Seat for a servo inside the thin right tail panel. The servo works a control surface and must come out from below for repair.
- Datum: servo shaft axis, in the middle plane of its arm.
- Servo body 12 high. It lies 5 to 27 from the arm, toward the panel's root, and from 17 ahead of the shaft to 6 behind it. Two ears, 32 overall, 8 high and 2 thick, stand 10 from the arm.
- The arm swings fore and aft and points down; its pushrod pulls up to 30 N, 15 below the shaft.
- The lower skin has a window 37 along the span by 39 along the chord. A 0.8 plate closes it flush, and comes off with the servo.
- The upper skin, 0.5 thick, is the only surface to fix to.
- The lead leaves at the end away from the arm.
- Sun, dust; 200 a year.

The frame must fill an odd space between a sloping skin and a flat cover, with pockets for the servo, so it is printed. ASA stands the heat under a skin in the sun.

It is a ring of 35 x 37 mm, 1 mm clear of the window all round. Its top follows the upper skin and is glued there; its flat underside takes the cover and is also the face it is printed on.

The bay leaves the servo 0.2 mm ahead and 1.8 mm behind; its ears set its place. They drop into slots 2.2 mm wide that are open below, so the servo comes out together with the cover. The pushrod's 30 N runs fore and aft, so the walls ahead of and behind the servo are the thick ones, about 6 mm. They also hold four 1.7 mm pilot holes, 8 mm deep, for the cover's tapping screws. The two side walls carry little and are about 2 mm. One has a gap 5 mm wide for the lead.

The part in CadQuery (millimetres):

```python
"""Tail servo frame right."""

import math
import cadquery as cq

BOND = 0.1  # epoxy line under a skin
PLAY = 0.2  # for the servo and its ears, which must come out
FLAP, HINGE_H, EDGE_H = 30, 4.5, 0.7  # hinge to trailing edge; half thickness at the hinge and at the edge
ROD_L = 50
SERVO_L = 23
SERVO_W = 12
SERVO_AXIS = 6
SERVO_BACK = 27
EAR_L, EAR_W, EAR_T, EAR_AT = 32, 8, 2, 10
WELL_X, WELL_Y, COVER_T = (-29, 6), (-23.5, 13.5), 0.8  # servo frame about the servo's axis
COVER_SCREWS = [(x, y) for x in (-25, -4) for y in (-20.3, 10.6)]

# The tail, a tapered flying surface: x from its root, y aft, z up. Pairs are (root, end).
LENGTH = 236
NOSE, TAIL, THICK = (3, 70), (176, 197), (19, 14)
WALL = 0.5
HORN_X = 72


def smooth(xs, ys):
    """A curve through the points that never overshoots them."""
    rates = [(b - a) / (q - p) for p, q, a, b in zip(xs, xs[1:], ys, ys[1:])]
    slopes = [rates[0], *(2 * a * b / (a + b) if a * b > 0 else 0 for a, b in zip(rates, rates[1:])), rates[-1]]

    def curve(x):
        k = min(max(sum(p <= x for p in xs) - 1, 0), len(rates) - 1)
        h = xs[k + 1] - xs[k]
        t = (x - xs[k]) / h
        return (1 + 2 * t) * (1 - t) ** 2 * ys[k] + t * (1 - t) ** 2 * h * slopes[k] + t * t * (3 - 2 * t) * ys[k + 1] + t * t * (t - 1) * h * slopes[k + 1]
    return curve


def steps(a, b, count):
    return [a + (b - a) * k / count for k in range(count + 1)]


def spline(points):
    return cq.Edge.makeSpline([cq.Vector(*p) for p in points], parameters=list(range(len(points))))


def band(first, second):
    """The closed outline between two curves that run the same way."""
    a, b = spline(first), spline(second[::-1])
    return cq.Wire.assembleEdges([
        a,
        cq.Edge.makeLine(a.endPoint(), b.startPoint()),
        b,
        cq.Edge.makeLine(b.endPoint(), a.startPoint()),
    ])


def foil(chord, thick, side, inset=0.0):
    """Upper (side 1) or lower (-1) curve of a four-digit aerofoil that ends in the wedge which all control surfaces share."""
    fore = chord - FLAP

    def naca(u):
        return 5 * thick * (0.2969 * math.sqrt(u) - 0.126 * u - 0.3516 * u ** 2 + 0.2843 * u ** 3 - 0.1015 * u ** 4)

    def height(s):
        if s >= fore:
            return side * ((HINGE_H - EDGE_H) * (chord - s) / FLAP + EDGE_H)
        return side * (naca(s / chord) + (HINGE_H - naca(fore / chord)) * (s / fore) ** 3)

    points = [(inset, 0)]
    for s in [fore * u * u for u in steps(0, 1, 16)[1:]] + [chord - FLAP / 2, chord]:
        slope = (height(s + 0.01) - height(s - 0.01)) / 0.02
        shift = side * inset / math.hypot(1, slope)
        points.append((s + shift * slope * (s < fore), height(s) - shift))
    return points


def height_on(points, y):
    return smooth([p[0] for p in points], [p[1] for p in points])(y)


def taper(pair, x):
    return pair[0] + (pair[1] - pair[0]) * x / LENGTH


def section(x, side, inset=0.0):
    """One curve (y, z) of the tail at x."""
    ends = [[(nose + s, z) for s, z in foil(tail - nose, thick, side, inset)] for nose, tail, thick in zip(NOSE, TAIL, THICK)]
    return [(taper((a[0], b[0]), x), taper((a[1], b[1]), x)) for a, b in zip(*ends)]


def at_x(x, points):
    return [(x, y, z) for y, z in points]


def hinge_y(x):
    return taper(TAIL, x) - FLAP


def hinge_place(x):
    """On the hinge line at x, with its own x along the hinge."""
    sweep_angle = math.degrees(math.atan2(TAIL[1] - TAIL[0], LENGTH))
    return cq.Location((x, hinge_y(x), 0), (0, 0, 1), sweep_angle)


def servo_place():
    """On the servo's axis, in the plane of its arm, tilted so that its cover lies flush with the lower skin."""
    under, y = section(HORN_X + sum(WELL_X) / 2, -1), hinge_y(HORN_X) - ROD_L
    fore, aft = (height_on(under, y + v) for v in WELL_Y)
    tilt = math.atan2(aft - fore, WELL_Y[1] - WELL_Y[0])
    rise = fore - WELL_Y[0] * math.tan(tilt) + COVER_T + SERVO_W / 2
    return hinge_place(HORN_X) * cq.Location((0, -math.sqrt(ROD_L ** 2 - rise ** 2), rise), (1, 0, 0), math.degrees(tilt))


def servo_frame():
    """Holds the servo by its ears, and is glued to the upper skin. Built about the servo's axis."""
    xs = (HORN_X - 45, HORN_X + 25)
    room = cq.Solid.makeLoft([band(at_x(x, section(x, 1, WALL + BOND)), [(x, y, -40) for y, _ in section(x, 1)]) for x in xs], True)
    middle = SERVO_AXIS - SERVO_L / 2
    floor = cq.Plane(origin=(0, 0, -SERVO_W / 2))

    frame = (
        cq.Workplane(floor)
        .moveTo(sum(WELL_X) / 2, sum(WELL_Y) / 2)
        .rect(WELL_X[1] - WELL_X[0], WELL_Y[1] - WELL_Y[0])
        .extrude(30)
        .edges("|Z")
        .fillet(2.5)
    )
    servo = (
        cq.Workplane(floor)
        .moveTo(-SERVO_BACK - PLAY, SERVO_AXIS - SERVO_L - PLAY)
        .rect(SERVO_BACK + 4, SERVO_L + 2, centered=False)
        .extrude(30)
    )
    ears = (
        cq.Workplane(floor)
        .moveTo(-EAR_AT, middle)
        .rect(EAR_T + PLAY, EAR_L + PLAY)
        .moveTo(WELL_X[0], middle)
        .rect(6, 5)  # way for the lead
        .extrude((SERVO_W + EAR_W) / 2 + 0.05)
    )
    screws = cq.Workplane(floor).pushPoints(COVER_SCREWS).circle(0.85).extrude(8)

    return (
        frame.cut(servo)
        .intersect(cq.Workplane(obj=room.moved(servo_place().inverse)))
        .cut(ears)
        .cut(screws)
    )


part = servo_frame()

result = part.mirror("YZ")
```
